The wrist drive of a rental robot runs along one side of its forearm. This part closes that side against fingers and dust, takes knocks, and comes off whenever the belt is checked. Datum: the wrist centre; x to the rear, z up, heights from the forearm's middle plane; mm.

- Seat: flat, at height 40. Its outline is a 42 radius round the datum, runs back to x 179, and is hollowed to z −32 at x 88.
- M3 threads at (−19.5, ±32), (60, 37.5), (60, −29), (154, 37.5), (154, −33), (174, 0) and (52, 3). Those at (−19.5, 32) and (154, −33) have locating recesses, 5.6 × 1.2.
- Drive flange at (0, 0): 66 across, up to height 45. On it the wrist pulley and shaft: 31 across, up to height 53.2.
- Motor pulley and shaft at (114, 0): 37 across, up to height 55.
- The belt joins them; the thread at (52, 3) lies inside its loop.
- Outermost height allowed: 68.
- 200 a year, white like the arm.

The shape is a shallow shell with bosses inside, wanted every year in the same form. Injection-moulded ABS gives it toughness and takes paint. Walls are 2.5 mm, and bosses and screw recesses are drafted so that they leave the mould.

The two pulleys set the height. Over the wrist pulley the face lies at 58, so its inside is at 55.5 and clears the pulley by 2.3 mm. The motor's shaft reaches 55 and would have only 0.5 mm there, so a slanting step lifts the face to 61 over it.

Seven screws follow the rim. The eighth sits in an oval recess, 19 × 11 mm, whose boss passes through the belt's loop and ties down the middle of the long face.

Two of the rim bosses end in collars, 5.4 mm across and 1 mm high. They drop into the forearm's recesses, so the cover finds its place before any screw is in. Where a screw's recess would run out in a feather edge, the lip is cut back to a blunt land.

The two bosses at (−19.5, ±32) stand close to the drive flange. At height 45 a full boss is 8.82 mm across and would leave it 0.06 mm, less than the 0.1 mm by which the collars can shift in their recesses. So both are cut back on the flange's side, from the seat up to height 46, by a drafted round 67 mm across. That leaves the flange 0.5 mm, for this shift and the moulding's scatter; about 0.9 mm of wall remains round the screw's recess.

CAD program (CadQuery, mm):

```python
"""Forearm belt cover."""

import math
import cadquery as cq

COVER_WALL, COVER_GRIP = 2.5, 6  # wall; thread that a cover screw takes
LIP_ANGLE, LIP_T, LIP_WIDE = 35, 0.8, 5
CLEARANCE = {3: 3.4, 4: 4.5, 5: 5.5}
COVER_PILOT = (5.4, 1)  # two screw bosses of each cover end in a collar that locates it: diameter, height


def rounded(u0, v0, u1, v1, r):
    """The ring of a rectangle with round corners."""
    return [(u0 + r, v0 + r, r), (u1 - r, v0 + r, r), (u1 - r, v1 - r, r), (u0 + r, v1 - r, r)]


def grown(ring, by):
    return [(u, v, r + by) for u, v, r in ring]


FORE_SEAM = 40
FORE_LINE = [(0, 0, 42), (88, -292, -260), (152, -32, 6), (159, 0, 20), (152, 36.5, 6)]
FORE_BULGE = [(0, 0, 41.4), (88, -292, -262), (146, -30, 6), (146, 0, 20), (146, 35, 6)]
FORE_FACE = [(0, 0, 26), (88, -292, -276), (146, -13, 6), (134, 2, 20), (146, 22, 6)]
FORE_COVER = ((FORE_SEAM, FORE_LINE), (56, FORE_BULGE), (61, FORE_FACE))
FORE_STEP = ((58, [(-60, -70, 5), (-30, -70, 5), (135, -107, -148), (130, 66, 5), (-60, 66, 5)]),
             (61.5, [(-60, -70, 5), (-15, -70, 5), (140, -112, -138), (200, 40, 5), (-60, 66, 5)]))  # the slanting step in the cover
FORE_SCREWS = [(-19.5, 32, 8), (60, 37.5, 8), (154, 37.5, 8), (174, 0, 8), (154, -33, 8), (60, -29, 8), (-19.5, -32, 8)]
OVAL_AT, OVAL_SIZE, OVAL_FLOOR = (52, 3), (19, 11), 4  # the recess in the cover, with one more screw
FLANGE_ROOM = (67, 6)  # cut out of the two bosses beside the drive flange: diameter, height above the seat


def tangents(ring):
    """For each circle of a ring: the points where the outline meets it, lies midway on it, and leaves it."""
    normals = []
    for (ax, az, ar), (bx, bz, br) in zip(ring, ring[1:] + ring[:1]):
        normals.append(math.atan2(bz - az, bx - ax) - math.acos((ar - br) / math.hypot(bx - ax, bz - az)))
    arcs = []
    for (x, z, r), come, go in zip(ring, normals[-1:] + normals, normals):
        turn = (go - come) % math.tau if r > 0 else -((come - go) % math.tau)
        arcs.append([(x + r * math.cos(come + turn * t), z + r * math.sin(come + turn * t)) for t in (0, 0.5, 1)])
    return arcs


def outline(ring, out):
    """The wire of a ring, upright at y = -out."""
    arcs = [[cq.Vector(u, -out, v) for u, v in arc] for arc in tangents(ring)]
    edges = []
    for arc, after in zip(arcs, arcs[1:] + arcs[:1]):
        edges += [cq.Edge.makeThreePointArc(*arc), cq.Edge.makeLine(arc[2], after[0])]
    return cq.Wire.assembleEdges(edges)


def lofted(wires, ruled=False):
    return cq.Workplane(obj=cq.Solid.makeLoft(wires, ruled))


def bulged(levels, wall=0):
    """A loft sideways from the first (y, ring) to the third, drawn toward the second; with wall, the room inside it."""
    wires = []
    for t in (0, 0.25, 0.5, 0.75, 1):
        weights = ((1 - t) ** 2, 2 * t * (1 - t), t * t)
        ring = [tuple(sum(w * c for w, c in zip(weights, column)) for column in zip(*circles)) for circles in zip(*(ring for _, ring in levels))]
        y = sum(w * y for w, (y, _) in zip(weights, levels))
        wires.append(outline(grown(ring, -wall * (1 - 0.6 * t * t)), y - wall * (0.4 + 0.6 * t)))
    return lofted(wires)


def turned(profile, x=0, z=0):
    """A solid of revolution that stands on the seam at (x, z), from (diameter, height) points."""
    points = [(d / 2, -FORE_SEAM - h) for d, h in profile]
    return cq.Workplane("XY").polyline(points).close().revolve(360, (0, 0), (0, 1)).translate((x, 0, z))


def piloted(screws):
    """The two screws of a cover whose bosses locate it: the first, and the farthest but one from it."""
    return [screws[0][:2], sorted((spot[:2] for spot in screws), key=lambda spot: math.dist(spot, screws[0][:2]))[-2]]


MOULD_DRAFT = math.tan(math.radians(0.8))
RECESS_D = 6.1


def nearest(ring, u, v):
    """The point of a ring's outline that is closest to (u, v)."""
    arcs, places = tangents(ring), []
    for (x, z, r), arc, after in zip(ring, arcs, arcs[1:] + arcs[:1]):
        reach = abs(r) / math.dist((u, v), (x, z))
        spot = (x + (u - x) * reach, z + (v - z) * reach)
        if math.dist(spot, arc[1]) <= math.dist(arc[0], arc[1]):
            places.append(spot)
        (ax, az), (bx, bz) = arc[2], after[0]
        t = ((u - ax) * (bx - ax) + (v - az) * (bz - az)) / ((bx - ax) ** 2 + (bz - az) ** 2)
        t = min(max(t, 0), 1)
        places.append((ax + t * (bx - ax), az + t * (bz - az)))
    return min(places, key=lambda spot: math.dist(spot, (u, v)))


def lip_notches(skin, u, v, seat):
    """Opens a screw's recess toward the rim from the height at which its lip would feather out; a blunt lip needs none."""
    rim = nearest(FORE_LINE, u, v)
    angle = math.atan2(rim[1] - v, rim[0] - u)

    def crossings(reach):
        x, z = u + reach * math.cos(angle), v + reach * math.sin(angle)
        line = cq.Edge.makeLine(cq.Vector(x, 1 - FORE_SEAM, z), cq.Vector(x, -FORE_SEAM - 30, z))
        return line.intersect(skin).Vertices()

    feather, lip = (crossings(RECESS_D / 2 + t) for t in (0, LIP_T))
    top = min(feather, key=lambda vertex: vertex.Center().y)
    wall = min(skin.Faces(), key=lambda face: face.distance(top))
    if 90 - math.degrees(wall.normalAt(top.Center()).getAngle(cq.Vector(0, -1, 0))) > LIP_ANGLE:
        return []
    land = max([seat, *(math.floor(-vertex.Center().y - FORE_SEAM) for vertex in lip)])
    ring = rounded(0, -LIP_WIDE / 2, 2 * RECESS_D, LIP_WIDE / 2, 0.5)
    notch = lofted([outline(grown(ring, (h - land) * MOULD_DRAFT), FORE_SEAM + h) for h in (land, seat + 50)], ruled=True)
    return [notch.rotate((0, 0, 0), (0, -1, 0), math.degrees(angle)).translate((u, 0, v))]


skin, room = (bulged(FORE_COVER, wall).cut(lofted([outline(ring, y - wall) for y, ring in FORE_STEP])) for wall in (0, COVER_WALL))

# the oval recess, its boss and its screw
(x, z), (long, wide) = OVAL_AT, OVAL_SIZE
oval, face = [(x - (long - wide) / 2, z, wide / 2), (x + (long - wide) / 2, z, wide / 2)], FORE_STEP[0][0]
recess = lofted([outline(grown(oval, by), y) for by, y in ((0, FORE_SEAM + OVAL_FLOOR), (0.2, face - 1.5), (5, face + 5))], ruled=True)
boss = lofted([outline(grown(oval, by), y) for by, y in ((1.8, FORE_SEAM - 3), (2.1, face - 2.6), (7, face + 4))], ruled=True)
rod = cq.Workplane("XZ", origin=(x, 1 - FORE_SEAM, z)).circle(CLEARANCE[3] / 2).extrude(face - FORE_SEAM + 1)

d, high = FLANGE_ROOM
flange = turned([(0, -1), (d + 2 * (high + 1) * MOULD_DRAFT, -1), (d, high), (0, high)])

# a counterbored boss for each screw
room = room.cut(boss)
holes = [recess, rod, flange]
for u, v, length in FORE_SCREWS:
    seat, grow = length - COVER_GRIP, 100 * MOULD_DRAFT
    room = room.cut(turned([(0, -3), (8.6, -3), (8.6 + grow, 47), (0, 47)], u, v))
    holes.append(turned([(0, -1), (CLEARANCE[3], -1), (CLEARANCE[3] + 2 * seat * MOULD_DRAFT, seat),
                         (RECESS_D, seat), (RECESS_D + grow, seat + 50), (0, seat + 50)], u, v))
    holes += lip_notches(skin.val(), u, v, seat)

cover = skin.cut(room)
for hole in holes:
    cover = cover.cut(hole)

d, high = COVER_PILOT
for u, v in piloted(FORE_SCREWS):
    cover = cover.union(turned([(CLEARANCE[3], 0), (CLEARANCE[3], -high), (d - 0.3, -high), (d, 0)], u, v))

result = cover
```
